Two small air-jet holders are screwed to a vibrating stainless bowl, and each needs a threaded seat. The same piece should serve both places.

Datum is the screw's axis. One seat goes on the outside of the bowl's 3 mm band, of 193.5 mm radius, 5 mm below its top edge. The other goes on a flat 2 mm plate, 9 mm below its edge. Neither sheet may be pierced. The holder has a tab 3 mm thick and 12 wide, held by an M5 x 10 screw, and it must sit 7 to 10 mm off the sheet.

Holder, nozzle and fitting weigh about 40 g and are shaken at 120 Hz, with up to 25 N. Water and mild cleaner reach the place. That makes 120 a year.

A block with a thread is all this needs, so I take it straight from square bar: 304, 14 x 14 mm, sawn to 8 mm lengths, tapped M5 through the middle and tumbled.

The length comes from the screw. After the 3 mm tab, 7 mm of it are left. In 8 mm all of that engages, and the tip stops 1 mm short of the sheet, which stays whole. It also puts the holder within its 7 to 10 mm.

At 14 mm square, the block is wider than the tab and leaves about 4.5 mm of steel round the thread. Its edges leave ample length of weld for 25 N.

I don't hollow the back to the band. Across 14 mm the curve falls away by only 0.13 mm, which the weld fills, and a flat back fits the plate as well.

The part in OpenSCAD (millimetres):

```openscad
// Jet lug.

$fn = 96;

JET_LUG = 14;
JET_LUG_T = 8;
JET_LUG_BORE = 5;
eps = 0.01;

difference() {
    translate([-JET_LUG_T, -JET_LUG / 2, -JET_LUG / 2])
        cube([JET_LUG_T, JET_LUG, JET_LUG]);
    translate([eps, 0, 0])
        rotate([0, -90, 0])
            cylinder(d = JET_LUG_BORE, h = JET_LUG_T + 2 * eps);
}
```
